During launch a folded sensor boom of about 7 kg lies along the satellite's wall on three supports. Design the support.

Datum is the wall's skin, with the tie's axis as centre. The boom's collar offers two conical cups, 60° and 15 mm across at the mouth, 25 mm to each side of the tie and across the boom. Their mouths lie 50 mm above the skin. An aramid tie drawn to 3 kN passes between them through an 8 mm hole. It is anchored in a thermal knife, 21.8 mm in diameter and 38 long, which has to sit at the wall, because its lead leaves through the skin there. The wall takes M5 screws in inserts wherever you want them.

Allow 35 N·m of tipping about the boom's length, resonance included. After months shut, the joint must part freely in vacuum. Six a year.

Tie, knife and cups lie in one row, so the saddle is a narrow block of 68 x 30 mm on a wider foot. It is milled from 6061-T6: body, foot and cones from above, the knife's pocket from below.

Two cones fit the collar's cups. The flats round them stop 0.3 mm short, so only the flanks touch. With 3 kN between seats 25 mm to each side, the joint stays shut up to 75 N·m, against 35 asked.

The pocket is 22 mm wide and 38 deep. It leaves 4 mm walls beside the knife and a roof of 11.7 mm, on which the knife presses with only 9 MPa.

The foot is 98 x 64 mm and 6 thick. Its four screws, two at ±41 mm across the boom and two at ±24 along it, stand clear of the body for a key. Hard anodising keeps the cones from sticking.

CAD program (build123d, mm):

```python
"""Boom saddle."""

import math
from functools import cache
from build123d import *

CLEAR = {2.5: 2.9, 3: 3.4, 4: 4.5, 5: 5.5, 6: 6.6, 10: 11}
FLANGE = 6
FOOT_X = -50
TIE_HOLE = 8
CONE_D, CONE_HIGH, CONE_ANGLE, CONE_RELIEF = 15, 3, 30, 0.3  # cup and cone at every face of a hold-down; the flats stay apart
RELEASE_D = 22
RELEASE_LONG = 38
CONE_SPAN, BOOM_COLLAR = 50, (68, 20)  # between the two seats of a hold-down; a collar's width and length
SADDLE_THICK, SADDLE_FOOT, SADDLE_BOLTS = 30, (98, 64), (82, 48)  # across the boom and along it
UP = (Align.CENTER, Align.CENTER, Align.MIN)


def sin(angle):
    return math.sin(math.radians(angle))


def cos(angle):
    return math.cos(math.radians(angle))


def circle_of(d, count, start=0):
    return [(d / 2 * cos(start + 360 * k / count), d / 2 * sin(start + 360 * k / count)) for k in range(count)]


CONE_SLOPE = sin(CONE_ANGLE) / cos(CONE_ANGLE)
CONE_FOOT, CONE_TOP = CONE_D / 2 + CONE_RELIEF * CONE_SLOPE, CONE_D / 2 - CONE_HIGH * CONE_SLOPE
CONE_PLACES = circle_of(CONE_SPAN, 2)
SADDLE_HOLES = circle_of(SADDLE_BOLTS[0], 2) + circle_of(SADDLE_BOLTS[1], 2, 90)


@cache
def make_boom_saddle():
    """x is across the boom. The knife that anchors and cuts its tie sits in the pocket underneath, between the two cones."""
    top = -FOOT_X - CONE_RELIEF
    with BuildPart() as saddle:
        with BuildSketch():
            RectangleRounded(*SADDLE_FOOT, 20)
        extrude(amount=FLANGE)
        with BuildSketch():
            RectangleRounded(BOOM_COLLAR[0], SADDLE_THICK, 4)
        extrude(amount=top)
        with Locations(*[(x, y, top) for x, y in CONE_PLACES]):
            Cone(CONE_FOOT, CONE_TOP, CONE_HIGH + CONE_RELIEF, align=UP)
        Cylinder(RELEASE_D / 2, RELEASE_LONG, align=UP, mode=Mode.SUBTRACT)
        Hole(TIE_HOLE / 2)
        with Locations(*SADDLE_HOLES):
            Hole(CLEAR[5] / 2)
    return saddle.part


result = make_boom_saddle()
```
